Circuit breakers at the back of a rack panel have toggle handles that a passing cable could knock off. Each breaker needs protection that still lets a finger throw it.

- Mounting: on a flat plate, under the breaker's own two M3 screws, 42 mm apart.
- Handle: pivots 6.5 mm behind the plate's face and 5 mm to the right of the screws' middle. It is 5.5 thick and 6.5 wide, with a rounded end centred 20 mm from the pivot.
- Throw: 30° to left and right, along the line of the screws.
- Room: 60 mm along that line; 18 mm above it an outlet begins. No more than 20 mm out from the plate.
- Bonded to the earthed plate where its screws clamp it.
- Needed: four per panel, 8,000 a year.

Cables hang across the handle's throw, so two lips run along it, one above and one below, and the ends stay open for a finger. The handle's rounded end rises 20 cos 30° + 2.75 − 6.5 = 13.6 mm from the plate when thrown. Lips 15 mm high cover it by about 1 mm at both ends of its travel. In mid-throw it stands 1.25 mm proud, which I accept because it does not rest there.

The channel is 51 × 27 mm, leaving 24 mm between the lips. They slope down to 5 mm at the ends with 10 mm radii, so cables slide off. The 17 mm square window is centred on the handle, 5 mm off the middle, and clears it by 0.7 mm at full throw.

At 8,000 a year a progressive die pays. It pierces, trims and folds 1.5 mm DC01 steel in one pass. Powder coat follows, with the steel masked round the screw holes, here and on the plate, so that bare metal meets for bonding.

The model, in OpenSCAD:

```openscad
// Guard.

$fn = 96;

CLEAR_M3 = 3.4;
BREAKER_SCREWS = 42;
HANDLE_X = 5;
GUARD_L = 51;
GUARD_W = 27;
GUARD_T = 1.5;
GUARD_WINDOW = 17;
WINDOW_R = 0.8;
LIP_H = 15;
LIP_FOOT = 5;
LIP_TOP = 36;
LIP_R = 10;

BEND_R = 1.5 * GUARD_T;  // at the middle of the sheet

eps = 0.01;

// Section with two round corners at the bottom
module trough(width, bottom, top, r) {
    hull() {
        for (s = [-1, 1])
            translate([s * (width / 2 - r), bottom + r])
                circle(r);
        translate([-width / 2, bottom + r])
            square([width, top - bottom - r]);
    }
}

// Bent sheet: a channel along X
module channel() {
    rotate([90, 0, 90])
        linear_extrude(GUARD_L, center = true)
            difference() {
                trough(GUARD_W, 0, LIP_H, BEND_R + GUARD_T / 2);
                trough(GUARD_W - 2 * GUARD_T, GUARD_T, LIP_H + eps, BEND_R - GUARD_T / 2);
            }
}

// Side outline of the lips
module lip() {
    slope = atan2(LIP_H - LIP_FOOT, (GUARD_L - LIP_TOP) / 2);
    arc_x = LIP_TOP / 2 - LIP_R * tan(slope / 2);

    rotate([90, 0, 0])
        linear_extrude(2 * GUARD_W, center = true)
            hull() {
                translate([-GUARD_L / 2, 0])
                    square([GUARD_L, LIP_FOOT]);
                // The arcs reach below the sheet, where there is nothing to keep
                for (s = [-1, 1])
                    translate([s * arc_x, LIP_H - LIP_R])
                        circle(LIP_R);
            }
}

module window() {
    translate([HANDLE_X, 0])
        offset(r = WINDOW_R)
            offset(delta = -WINDOW_R)
                square(GUARD_WINDOW, center = true);
}

module holes() {
    for (s = [-1, 1])
        translate([s * BREAKER_SCREWS / 2, 0])
            circle(d = CLEAR_M3);
}

difference() {
    intersection() {
        channel();
        lip();
    }
    translate([0, 0, -eps])
        linear_extrude(GUARD_T + 2 * eps) {
            window();
            holes();
        }
}
```
